Background: a laser cutting table carries its sheet on upright, toothed steel slats that wear out and are swapped by hand. This part holds twelve of them between two cross bars.

- Datum: midway between the bars, at the height of their top faces (z = 0).
- Bars: steel tube, facing sides 752 apart, 40 wide and 60 high, with outer corners of radius 8, which the roof over them needs to clear.
- Slats: 3 thick and 62 high, tips at z = 47, pitch 62, the outer ones at ±341. They must stand upright and lift out.
- A loose steel angle, 50 x 50 x 6, lies corner up over each bar as a roof. This part carries it, with its inside corner 18 above the middle of the bar.
- Load: 710 N, the largest share that one such part takes of a 1500 kg sheet.
- The slats must make electrical contact, since a height sensor measures to the earthed sheet.
- The laser beam passes overhead, and slag falls through.
- 1920 a year.

A flat plate on edge blocks the least slag and gives the beam the least to hit. It is laser-cut from 5 mm S235, since 12 slots and two shaped ends then come from one cut, and it welds to the bars.

The plate is 50 high and its top lies at z = 10, which is 37 below the slat tips. The slots are 3.6 wide for the 3 mm slats, so scale and spatter don't jam them, and 25 deep, so the slats can't tip. Under the slots 25 mm of plate remains. Taken as a simple beam it sees 710 x 752 / 8 = 67 N m, and 67,000 / (5 x 25² / 6) = 129 MPa, against 235 at yield.

Each end has a notch with a 45 degree floor, which falls from z = -2 at the bar to -15. The angle's leg lies flat on it. The notch is 18 wide, so the leg's edge has room.

The slots are masked when the table is painted, and stay bare for contact.

The part in OpenSCAD (millimetres):

```openscad
// Comb. It runs along y from bar to bar; z = 0 is its lower edge, 40 below the bars' top faces.

$fn = 96;

BAR_W = 40;
BAR_TOP = 668;
BAR_PITCH = 792;
BAR_CAP_AIR = 18;
COMB_T = 5;
COMB_H = 50;
COMB_SLOT = 25;
COMB_Z = 628;
COMB_NOTCH = 18;
SLAT_T = 3;
SLAT_PITCH = 62;
LONG_COMB = [BAR_PITCH - BAR_W, 12];  // length, slats
SIDES = [-1, 1];
eps = 0.01;

module comb(length, slats) {
    seat_z = BAR_TOP + BAR_CAP_AIR - BAR_W / 2 - COMB_Z;
    floor_z = COMB_H - COMB_SLOT;
    notch = [
        [-eps, COMB_H + eps],
        [-eps, seat_z + eps],
        [seat_z - floor_z, floor_z],
        [COMB_NOTCH, floor_z],
        [COMB_NOTCH, COMB_H + eps]
    ];

    rotate([90, 0, 90])
        linear_extrude(COMB_T, center = true)
            difference() {
                translate([-length / 2, 0])
                    square([length, COMB_H]);
                for (i = [0 : slats - 1])
                    translate([(i - (slats - 1) / 2) * SLAT_PITCH, COMB_H])
                        square([SLAT_T + 0.6, 2 * COMB_SLOT], center = true);
                for (s = SIDES)  // for the bars' caps
                    polygon([for (p = notch) [s * (length / 2 - p[0]), p[1]]]);
            }
}

comb(LONG_COMB[0], LONG_COMB[1]);
```
